Design the pin on which the lift and tilt cylinders of a mining loader swivel at their base. One design serves all three places, so 360 a year.

Along the pin, from one end: a boss 125 mm long, a gap of 170 mm, and a second boss of 125 mm. Both bosses are bored 100.2 mm in line. The cylinder's eye, 169 mm wide and bushed for a 100 mm pin, sits in the gap and swings under load. The outer ends of the bosses are faced, and a cover plate bolts flat across one of them. It takes two M12 bolts into the pin on a 60 mm circle, with a 24 mm hole in its middle.

The largest push is 1,330 kN, from the tilt cylinder. The eye needs grease, and only the covered end can be reached. Expect grit, water and shock.

The pin must be tough inside and hard where the eye rubs, so it is 42CrMo4, turned, induction hardened and ground to 99.9 mm. That leaves 0.3 mm in the bosses, enough to drive it in on site. A lead-in 2 mm deep and 4 mm long at each end helps it find the second boss.

At 420 mm it ends flush with both bosses, so the cover plate lies flat. In double shear 1,330 kN gives 85 MPa. Bending is the harder case: about 290 MPa if the bosses carry at their inner edges, and more if they carry further out.

Grease enters through an M16 × 1.5 nipple thread in the covered end. It runs down a 14.5 mm bore to an 8 mm cross hole 190 mm in. That is 20 mm off the eye's middle but well inside it, and keeps the drilling short. Two M12 threads, 30 mm deep, take the plate.

The part in CadQuery (millimetres):

```python
"""Base pin."""

import cadquery as cq

PLAY = 0.1
FINE_PITCH = {16: 1.5, 24: 1.5, 27: 2, 36: 3}  # grease nipples, level senders, reducing bushes, cabin bolts
CYLINDER_PIN = 100
PIN_NOSE = (2, 4)
NIPPLE = 16
GREASE_HOLE = 8
GREASE_REACH = 190
CYLINDER_BOSS = (190, 125)
BOOM_HUB = (240, 169)
END_PLAY = 0.5
ARM_Y = 345

HUB_Y = ARM_Y - BOOM_HUB[1] / 2
BOSS_IN, BOSS_OUT = HUB_Y - END_PLAY, HUB_Y + BOOM_HUB[1] + END_PLAY
BASE_PIN_L = BOSS_OUT - BOSS_IN + 2 * CYLINDER_BOSS[1]
CYLINDER_END = (12, [(30, 0), (-30, 0)])


def grease_way(pin, length, d, reach, thread=NIPPLE, depth=18):
    """It runs from a thread in the pin's end, at the tap drill's size, to a cross hole reach below it."""
    cross = (
        cq.Workplane("XZ", origin=(0, 0, length - reach))
        .circle(GREASE_HOLE / 2)
        .extrude(-d)
    )
    return (
        pin.faces(">Z").workplane(origin=(0, 0, length))
        .hole(thread, depth)
        .faces(">Z").workplane(origin=(0, 0, length))
        .hole(thread - FINE_PITCH[thread], grease_depth(reach))
        .cut(cross)
    )


def grease_depth(reach):
    return reach + GREASE_HOLE


d = CYLINDER_PIN
length = BASE_PIN_L
bolts = CYLINDER_END

r, (across, lead) = (d - PLAY) / 2, PIN_NOSE
pin = (
    cq.Workplane("XZ")
    .polyline([(0, 0), (r - across, 0), (r, lead), (r, length - lead), (r - across, length), (0, length)])
    .close()
    .revolve(360, (0, 0), (0, 1))
    .faces(">Z").workplane(origin=(0, 0, length))
    .pushPoints(bolts[1])
    .hole(bolts[0], 30)
)

result = grease_way(pin, length, d, min(length / 2, GREASE_REACH))
```
